A folding hexacopter needs a deck for its electronics in the hub, under a rain-tight canopy: a flight controller 84 x 52 mm at the centre, a receiver 28 mm long and 38 wide behind it, and a regulator and a radio, each 34 mm long and 44 wide, toward nose and tail, 190 g in all. It rests on six posts with M3 threads, 84 mm from the centre at 30, 90, 150, 210, 270 and 330 degrees from the nose, over an open well of 78 mm radius from which leads rise at each post's angle and at the nose, through grommets for 20 mm holes with 25 mm flanges. The room is 300 mm long and 230 wide, and 500 are needed a year.

The load is under 200 g on six posts, so a flat plate of 2 mm phenolic laminate is enough. It is routed and drilled, which needs no mould at 500 a year.

The middle is a twelve-sided plate, 190 mm across its flats, which takes in all six posts. A strip 51 mm wide runs out to 132 mm at nose and tail, because the regulator and the radio don't fit beside the controller. All corners of the outline are rounded to 10 mm.

Seven 20 mm holes lie 63 mm from the centre. Their grommets' flanges then end at 75.5 mm, inside the well's 78, and clear the screw heads at the posts. There is no hole at the tail, where the receiver sits. The post holes are 3.4 mm for M3.

The model, in build123d:

```python
"""Tray."""

import math
from build123d import *

ARM_ANGLES = [30, 90, 150, 210, 270, 330]
M3_CLEAR = 3.4
DECK_POST_R = 84
PLATE_T, DECK_R, TRAY_REACH = 2, 95, 132
SIGNAL_HOLE_R = 63
TRAY_GROMMET = (20, 15, 25, 2)


def tan(degrees):
    return math.tan(math.radians(degrees))


def polar(r, degrees, across=0):
    c, s = math.cos(math.radians(degrees)), math.sin(math.radians(degrees))
    return r * c - across * s, r * s + across * c


def anticlockwise(points):
    area = sum(a[0] * b[1] - b[0] * a[1] for a, b in zip(points, [*points[1:], points[0]]))
    return list(points) if area > 0 else list(points)[::-1]


def outline(points, plane=Plane.XY):
    with BuildSketch(plane) as sketch:
        Polygon(*anticlockwise(points), align=None)
    return sketch.sketch


def twelve_sided(apothem):
    return [polar(apothem / math.cos(math.radians(15)), 15 + 30 * k) for k in range(12)]


def deck_plan(reach=DECK_R):
    with BuildSketch() as plan:
        add(outline(twelve_sided(DECK_R)))
        Rectangle(2 * reach, 2 * DECK_R * tan(15))
        fillet(plan.vertices(), 10)
        with PolarLocations(DECK_POST_R, 6, ARM_ANGLES[0]):
            Circle(M3_CLEAR / 2, mode=Mode.SUBTRACT)
    return plan.sketch


def tray_holes():
    """One at each post's angle, and one toward the nose."""
    return [polar(SIGNAL_HOLE_R, angle) for angle in [*ARM_ANGLES, 0]]


with BuildPart() as tray:
    extrude(deck_plan(TRAY_REACH), PLATE_T)
    with Locations(*tray_holes()):
        Hole(TRAY_GROMMET[0] / 2)

result = tray.part
```
